- Job: stiffen the foot of an engine pedestal at its open side. Each pedestal has one cleat on each side wall.
- Pedestal: a U of 6.35 mm plate, 136 mm wide, 102 mm deep and 192 mm high. Its back faces the engine, and the outer side is open.
- It stands on the flat top of a cross member 160 mm wide.
- The engine's two hold-down bolts come through the pedestal's top 68 mm from the back's outer face and 29 mm to each side of the middle. Their ends reach about 21 mm below the top plate, and a spanner must get to the nuts through the open side.
- Load: the engine weighs an estimated 1130 kg on four pedestals. If it rocks on two, each carries 5.5 kN.
- 480 pieces a year, in a plant room with the odd drip.

The engine's weight comes down 68 mm from the pedestal's back, so it leans toward the open side, where the U has only two free edges. The cleat thickens those edges at the bottom.

It is a plain rectangle, 50 × 70 mm, laser-cut from 7.94 mm S235 plate, which welds readily to the pedestal. No bend or hole is needed.

Lying flat inside the side wall and flush with its front edge, it covers the depth from 52 to 102 mm. The bolts' line at 68 mm falls within that. The wall there grows from 6.35 to 14.3 mm, and the cleat's lower edge stands on the cross member beside the wall's.

At 70 mm high it ends about 100 mm below the hold-down bolts' ends, so the spanner's way stays open.

The part in build123d (millimetres):

```python
"""Pedestal cleat."""

from build123d import *

T79 = 7.94
X, Y, Z = Vector(1, 0, 0), Vector(0, 1, 0), Vector(0, 0, 1)
ADD = Mode.ADD


def outline(points):
    """A closed polygon; a third number rounds that corner."""
    with BuildSketch() as sketch:
        with BuildLine():
            Polyline([p[:2] for p in points], close=True)
        make_face()
        for u, v, radius in (p for p in points if len(p) > 2 and p[2]):
            fillet(sketch.vertices().sort_by_distance((u, v, 0))[0], radius)
    return sketch.sketch


def rect(u0, u1, v0, v1, radius=0.0):
    return outline([(u0, v0, radius), (u1, v0, radius), (u1, v1, radius), (u0, v1, radius)])


def prism(axis, start, end, sketch, mode=ADD, draft=0):
    """Extrudes a sketch along an axis. The sketch is in y, z for "x"; in x, z for "y"; in x, y for "z"."""
    plane, way = {"x": (Plane.YZ.offset(start), X), "y": (Plane.XZ.offset(-start), Y), "z": (Plane.XY.offset(start), Z)}[axis]
    way = way * (1 if end > start else -1)
    if not draft:
        return extrude([plane * face for face in sketch.faces()], abs(end - start), dir=way, mode=mode)
    block = extrude(sketch.faces(), abs(end - start), taper=draft, mode=Mode.PRIVATE)
    return add(plane * (block if way.dot(plane.z_dir) > 0 else block.mirror(Plane.XY)), mode=mode)


with BuildPart() as cleat:
    prism("x", -T79 / 2, T79 / 2, rect(-25, 25, 0, 70))

result = cleat.part
```
